The magnetic core of a servo motor's rotor is 76.5 mm long and built as three equal packs, each turned 5 degrees from the last to smooth the torque. Design one sheet that serves all three. It shrinks onto a 24.04 mm shaft seat. Two straight 4 mm rods, opposite each other at 17.25 mm from the axis, run through all packs and set their angles. Each pack carries eight glued magnets with an inner radius of 22.5 mm, each spanning 41 degrees and 1.4 mm thick at its edges; they need locating while the glue sets. The rotor gives 19.8 Nm at peak, turns at 3,500 rpm and must be in balance. The yearly need is 765,000 sheets.

One sheet for three packs means one progressive die, with the stagger carried by the holes. Three opposite pairs lie at 5, 45 and 85 degrees. The poles repeat every 45 degrees, so taking the rods in the next pair turns a pack by 5 degrees. Opposite holes keep every sheet in balance.

The material is electrical steel M400-50A, 0.5 mm thick, which carries the flux with little loss. The sheet is 45 mm across, to match the magnets. Eight ribs, 1.2 mm wide and 0.7 mm high, stand in the 1.6 mm gaps between magnets and place them; they stay below the magnets' 1.4 mm edges.

The rod holes are 4.1 mm, with 3.2 mm of steel both inside and outside them. The bore is punched small and reamed to 24 mm in the bonded pack, since stacked punching errors would spoil a 0.04 mm shrink fit.

The model, in build123d:

```python
"""Rotor lamination."""

from build123d import *

sheet_t = 0.5
packs = 3
poles, stagger = 8, 5
core_d, pole_rib_w, pole_rib_h = 45, 1.2, 0.7
rod_r = 17.25
rod_hole = 4.1
core_seat_d = 24
rod_angles = [360 / poles * k - stagger * (k - 1) for k in range(packs)]

with BuildPart() as lamination:
    with BuildSketch():
        Circle(core_d / 2)
        with PolarLocations(core_d / 2, poles, start_angle=180 / poles):
            Rectangle(2 * pole_rib_h, pole_rib_w)
        Circle(core_seat_d / 2, mode=Mode.SUBTRACT)
        for angle in rod_angles:
            with PolarLocations(rod_r, 2, start_angle=angle):
                Circle(rod_hole / 2, mode=Mode.SUBTRACT)
    extrude(amount=sheet_t)

result = lamination.part
```
